Between the lower shell and the canopy of a palm-sized folding quadcopter sits this rim, which closes the arm hinges from above. Coordinates are in mm from the floor under the centre, y to the nose, z up. The lower shell ends at z 21.4, 31.8 wide from y −37 to 44.6; its 4 mm hinge posts at (±20.5, ±28.2), in 12.2 mm round ears on 9.6 mm necks, end at z 20.1 in 3.1 mm conical seats, with 1.4 mm screws from below. Open arms point 25° fore or aft of the cross axis, in line with the necks. Arms swing 110° there, toward the flanks, and must click at both ends; their roots have a cam of 4.7 mm radius at z 12.8 to 14, with notches 0.35 deep opposite the arm and 110° to each side of that, and reach z 22.45. The canopy's edge is a 320 mm arc peaking at (y −14, z 27.7), its screw bosses at (0, ±28, 23.6). The rim also steadies a camera (back y 33.3, top z 20), backs a sensor's foam at (−8.5, −6, 25.7), clears a 2.4 mm knob sliding 2 mm from (y −8.3, z 24.9) on the right, and passes light from lamps at (±7.2, −32.8). Yearly need: 200,000.

Springs, posts and skin in one piece save assembly, so this is an ABS injection moulding with a skin of about 1.1 mm.

Over each hinge a 1 mm deck at z 22.6 carries the upper half of the post. Its cone drops into the seat below and centres the two halves before the screw pulls them together.

Beside each post hangs a tab, 3.4 mm wide and 0.9 mm thick at its tip, growing to 1.1 at the deck. Its nose is moulded 0.2 mm further in than the notch's floor, so it always presses and the arm doesn't rattle. The root is rounded 0.3 mm, because the tab bends most there.

A tie between the nose ears and a lug at the tail take the canopy's screws from below, which keeps the top plain. Fingers hold the camera behind and above. A shelf backs the foam. The tail slopes as a cone with four slots for the lamps, and the knob's window is open at the bottom, so it needs no slide.

CAD program (CadQuery, mm):

```python
"""Frame."""

import math
import cadquery as cq

HINGE_X, HINGE_Y = 20.5, 28.2
ARM_OPEN = 25  # degrees from the cross axis
WALL, THIN, DRAFT, LEAST_DRAFT = 1, 0.9, 1, 0.6
SPLIT_Z = 21.4
FLANK = [(15.7, -15), (15.9, -4), (15.9, 7), (15.6, 18), (14.9, 26.5), (13.9, 32.5), (12, 37.3), (8.2, 40.7), (3.8, 43.5), (0, 44.6)]
HULL_PLAN = ((0, -37), (5.2, -36.6), (9.3, -35.3), (12.2, -33), (14, -29.8), (15.1, -25.5), *FLANK)
SEAM_Y, SEAM_Z, SEAM_R = -14, 27.7, 320  # the canopy's edge is an arc in side view
CANOPY_SCREWS = [(0, -28), (0, 28)]
BAND_Y, BAND_IN, BAND_EDGE, BAND_Z, BAND_SLOPE = -14, 17.8, 23, 25.5, 27  # the sloping tail band is a cone
LAMP_SLOTS = [(20.6, 24), (21.8, 18)]  # radius and angle on the band
LAMP_SLOT = (2.6, 0.8)
VENT_Y, VENT_PITCH, VENT_WIDTH, VENT_Z = 15, 2.5, 1, 23
TIE_WIDTH = 5.6  # the tie and the lug that carry the canopy
EAR_D, NECK_WIDTH, NECK_LENGTH = 12.2, 9.6, 10
NECK_BLEND, EAR_ROUND = 3, 0.4
EAR_TOP = 23.6
DECK_Z = EAR_TOP - WALL
POST_D = 4
POST_JOINT = 20.1
SPIGOT = (3, 2.2, 1)  # the cone that centres the hinge post's two halves: root, tip and length
CAM_R = 4.7
DETENT, DETENT_FLANK, TAB_PRELOAD = 0.35, 35, 0.2  # the tab is drawn free, so far into its notch; an arm breaks out at about 16 N mm
TAB_WIDTH, TAB_NOSE, TAB_BOTTOM, TAB_ROOT_R = 3.4, 0.5, 13.2, 0.3  # detent spring
PILOT_D = 1.1
CLEAR_D = 1.6
BOSS_D = 3.2
SENSOR_FOAM = (6, 6, 3)
BOARD_SIZE, BOARD_Z = (25, 42, 0.8), 21.9
BOARD_TOP = BOARD_Z + BOARD_SIZE[2]
BAROMETER_AT, SHELF_HALF = (-8.5, -6), 3.3  # the frame's shelf holds the foam on the sensor
CAMERA_SIDE = 8
CAMERA_BACK = 33.3
CAMERA_Z = 16
KNOB, KNOB_Y, KNOB_OUT = 2.4, -8.3, 17.7
SWITCH_SIZE = (8.6, 4.4, 4.5)
SWITCH_TRAVEL = 2
SWITCH_Y, KNOB_Z = KNOB_Y + SWITCH_TRAVEL / 2, BOARD_TOP + SWITCH_SIZE[1] / 2
SLIDER_X = 13.2
KNOB_PLAY = 0.35


def slope(degrees):
    return math.tan(math.radians(degrees))


def both_sides(half):
    return [*half, *((-p[0], *p[1:]) for p in half[::-1] if p[0])]


def block(x0, x1, y0, y1, z0, z1):
    return cq.Solid.makeBox(x1 - x0, y1 - y0, z1 - z0, cq.Vector(x0, y0, z0))


def ring_of(points):
    return cq.Wire.makePolygon([cq.Vector(*p) for p in points], close=True)


def rib(x0, x1, y0, y1, root, tip, draft=LEAST_DRAFT):
    """A block that narrows from its root to its tip."""
    (x0, x1), (y0, y1), lean = sorted((x0, x1)), sorted((y0, y1)), abs(tip - root) * slope(draft)
    return cq.Solid.makeLoft([ring_of([(x0 + d, y0 + d, z), (x1 - d, y0 + d, z), (x1 - d, y1 - d, z), (x0 + d, y1 - d, z)]) for d, z in ((0, root), (lean, tip))], True)


def peg(d, root, tip, at=(0, 0), draft=LEAST_DRAFT):
    """A round boss or core pin, d across at its root."""
    base, way, length = cq.Vector(*at, root), cq.Vector(0, 0, math.copysign(1, tip - root)), abs(tip - root)
    if draft:
        return cq.Solid.makeCone(d / 2, d / 2 - length * slope(draft), length, base, way)
    return cq.Solid.makeCylinder(d / 2, length, base, way)


def turned(profile, angle=360):
    """A solid of revolution about Z from its corners (radius, height)."""
    return cq.Workplane("XZ").polyline(profile).close().revolve(angle, (0, 0, 0), (0, 1, 0)).val()


def loop(points, span=6):
    """A smooth closed curve through the points, in edges of span points each."""
    steps = list(range(len(points) + 1))
    whole = cq.Edge.makeSpline([cq.Vector(*p) for p in points], periodic=True, parameters=steps)._geomAdaptor()
    spots, ways = [cq.Vector(whole.Value(s)) for s in steps], [cq.Vector(whole.DN(s, 1)) for s in steps]
    return cq.Wire.assembleEdges(
        [
            cq.Edge.makeSpline(spots[k : k + span + 1], tangents=[ways[k], ways[k + span]], parameters=steps[k : k + span + 1], scale=False)
            for k in range(0, len(points), span)
        ]
    )


def plan_points(half, inset=0, count=48):
    """Evenly spaced points on a smooth outline, symmetric about Y, moved inward by inset."""
    curve = cq.Edge.makeSpline([cq.Vector(x, y, 0) for x, y in both_sides(half)], periodic=True)
    spots = [(curve.positionAt(k / count), curve.tangentAt(k / count)) for k in range(count)]
    return [(p.x - inset * t.y, p.y + inset * t.x) for p, t in spots]


def at_corners(shape):
    """A shape drawn at the right nose hinge, with X along the open arm, mirrored to all four."""
    right = shape.moved(cq.Location((HINGE_X, HINGE_Y, 0), (0, 0, 1), ARM_OPEN))
    pair = [right, right.mirror("XZ")]
    return cq.Workplane().newObject([*pair, *(s.mirror("YZ") for s in pair)])


def seam_height(y):
    return SEAM_Z - SEAM_R + math.sqrt(SEAM_R**2 - (y - SEAM_Y) ** 2)


def under_seam(reach=55):
    return (
        cq.Workplane("YZ", origin=(-40, 0, 0))
        .moveTo(-reach, seam_height(-reach))
        .threePointArc((0, seam_height(0)), (reach, seam_height(reach)))
        .lineTo(reach, 0)
        .lineTo(-reach, 0)
        .close()
        .extrude(80)
    )


def hull_ring(z, inset):
    return loop([(x, y, z) for x, y in plan_points(HULL_PLAN, inset)])


def ear(wall, root, tip):
    """A round ear on its neck, or the room inside it."""
    half = NECK_WIDTH / 2 - wall
    solid = cq.Workplane(obj=peg(EAR_D - 2 * wall, root, tip)).union(rib(-NECK_LENGTH, 0, -half, half, root, tip))
    if wall:
        return solid.val()
    middle = (root + tip) / 2
    solid = solid.edges().filter(lambda e: abs(e.Center().z - middle) < 0.1 and -EAR_D / 2 < e.Center().x < 0).fillet(NECK_BLEND)
    return solid.edges(">Z").filter(lambda e: e.Center().x > 1 - NECK_LENGTH).fillet(EAR_ROUND).val()


def hull_half(y, inset):
    """Half the hull's width at y."""
    side = sorted(plan_points(HULL_PLAN, inset)[:25], key=lambda p: p[1])
    (x0, y0), (x1, y1) = next((a, b) for a, b in zip(side, side[1:]) if b[1] > y)
    return x0 + (x1 - x0) * (y - y0) / (y1 - y0)


def band_height(radius):
    return BAND_Z + (BAND_EDGE - radius) * slope(BAND_SLOPE)


def tail_sector(profile):
    return turned(profile, 130).moved(cq.Location((0, BAND_Y, 0), (0, 0, 1), -155))


def lamp_slots():
    length, width = LAMP_SLOT
    return cq.Workplane().newObject(
        [
            block(radius - width / 2, radius + width / 2, -length / 2, length / 2, BAND_Z - 1, SEAM_Z + 1).moved(
                cq.Location((0, BAND_Y, 0), (0, 0, 1), side * angle - 90)
            )
            for radius, angle in LAMP_SLOTS
            for side in (-1, 1)
        ]
    )


def knob_window(z0, z1):
    half = (KNOB + SWITCH_TRAVEL) / 2 + KNOB_PLAY
    return rib(SLIDER_X, KNOB_OUT, SWITCH_Y - half, SWITCH_Y + half, z0, z1)


def detent_tab():
    rings, rise = [], DETENT + 0.05
    for z, grow, cut in ((TAB_BOTTOM, 0, 0.25), (TAB_BOTTOM + 0.3, 0, 0), (DECK_Z, (DECK_Z - TAB_BOTTOM - 0.3) * slope(LEAST_DRAFT), 0)):
        nose, half, flat = DETENT + TAB_PRELOAD - CAM_R + grow, TAB_WIDTH / 2 + grow, (TAB_NOSE + grow) / 2
        side = [(nose - rise - THIN - 2 * grow, half), (nose - rise, half), (nose - rise, flat + rise / slope(DETENT_FLANK)), (nose - cut, flat)]
        rings.append(ring_of([(x, y, z) for x, y in (*side, *((x, -y) for x, y in side[::-1]))]))
    root, rim = rings[-1].BoundingBox(), TAB_ROOT_R + 0.05  # the root is rounded into a pad that lies within the deck
    pad = block(root.xmin - rim, root.xmax + rim, root.ymin - rim, root.ymax + rim, DECK_Z, DECK_Z + WALL / 2)
    tab = cq.Workplane(obj=cq.Solid.makeLoft(rings, True)).union(pad)
    underside = tab.faces("|Z").faces(">Z[-2]").val()
    return tab.newObject(underside.innerWires()[0].Edges()).fillet(TAB_ROOT_R).val()


top, lean = SEAM_Z + 1, (SEAM_Z + 1 - SPLIT_Z) * slope(DRAFT)
skin = cq.Solid.makeLoft([hull_ring(SPLIT_Z, 0), hull_ring(top, lean)], True)
room = cq.Solid.makeLoft([hull_ring(SPLIT_Z - 1, WALL + 0.1), hull_ring(DECK_Z, WALL + 0.15), hull_ring(top + 1, WALL + 0.15 - lean)], True)
outer, inner, (_, tail), (_, nose) = BAND_EDGE + 2, BAND_IN, *CANOPY_SCREWS
band = tail_sector([(inner, band_height(inner) - 1.2), (outer, band_height(outer) - 1.2), (outer, top + 2), (inner, top + 2)])
frame = (
    cq.Workplane(obj=skin)
    .union(at_corners(ear(0, SPLIT_Z, EAR_TOP)))
    .cut(cq.Workplane(obj=room).cut(band))
    .cut(at_corners(ear(THIN + 0.05, SPLIT_Z, DECK_Z)))
)

# sloping tail band with four lamp slots
frame = (
    frame.cut(tail_sector([(inner - 1, band_height(inner - 1)), (outer, band_height(outer)), (outer, top + 1), (inner - 1, top + 1)]))
    .intersect(under_seam())
    .cut(lamp_slots())
)

# three vents in each flank, and the slider's window
for side in (-1, 1):
    for y in (VENT_Y - VENT_PITCH, VENT_Y, VENT_Y + VENT_PITCH):
        frame = frame.cut(rib(side * 13, side * 18, y - VENT_WIDTH / 2, y + VENT_WIDTH / 2, top, VENT_Z))
frame = frame.cut(knob_window(SPLIT_Z - 1, KNOB_Z + KNOB / 2 + KNOB_PLAY))

# a lug under the band and a tie between the nose ears carry the canopy's screws
half, web = TIE_WIDTH / 2, BAND_Y - BAND_IN
lug = (
    cq.Workplane("YZ")
    .polyline(
        [
            (web - 0.8, DECK_Z),
            (tail + half, DECK_Z),
            (tail + half, EAR_TOP),
            (web + 0.3, EAR_TOP),
            (web + 0.2, band_height(BAND_IN) - 1.1),
            (web - 0.9, band_height(BAND_IN) - 1.1),
        ]
    )
    .close()
    .extrude(half, both=True)
)
tie = (
    cq.Workplane("XY", origin=(0, 0, DECK_Z))
    .polyline(both_sides([(hull_half(y, WALL / 2), y) for y in (nose - half, nose, nose + half)]))
    .close()
    .extrude(WALL)
    .moveTo(0, CAMERA_BACK)
    .rect(4, 2 * (CAMERA_BACK - nose - half))
    .extrude(WALL)
)
frame = frame.union(lug).union(tie)
for at in CANOPY_SCREWS:
    frame = (
        frame.union(peg(BOSS_D + 2, EAR_TOP, EAR_TOP + 0.6, at))
        .cut(peg(BOSS_D + 0.25, EAR_TOP + 0.6, EAR_TOP, at))
        .cut(peg(CLEAR_D, DECK_Z, EAR_TOP, at, 0))
    )

# a finger behind the camera and one on top keep its lens in the window
frame = frame.union(rib(-2, 2, CAMERA_BACK - WALL, CAMERA_BACK, DECK_Z, CAMERA_Z + 2)).union(
    rib(-0.5, 0.5, CAMERA_BACK - 0.5, CAMERA_BACK + 2.5, DECK_Z, CAMERA_Z + CAMERA_SIDE / 2 + 0.05)
)

# shelf over the barometer, on a pad of the left wall
(x, y), under = BAROMETER_AT, BOARD_TOP + SENSOR_FOAM[2]
flank = -hull_half(y, 0)
frame = frame.union(block(flank + WALL / 2, x + SHELF_HALF, y - SHELF_HALF, y + SHELF_HALF, under, under + THIN)).union(
    rib(flank + WALL / 2, flank + WALL + 0.3, y - SHELF_HALF, y + SHELF_HALF, under, DECK_Z - 0.3)
)

# upper halves of the hinge posts with their cones, and the detent springs
post, (root, tip, length) = POST_D / 2, SPIGOT
hinge_post = turned(
    [
        (PILOT_D / 2, DECK_Z),
        (post, DECK_Z),
        (post - 0.03, POST_JOINT + 0.3),
        (post - 0.3, POST_JOINT),
        (root / 2, POST_JOINT),
        (tip / 2, POST_JOINT - length),
        (PILOT_D / 2, POST_JOINT - length),
    ]
)
frame = frame.union(at_corners(hinge_post)).union(at_corners(detent_tab()))

result = frame
```
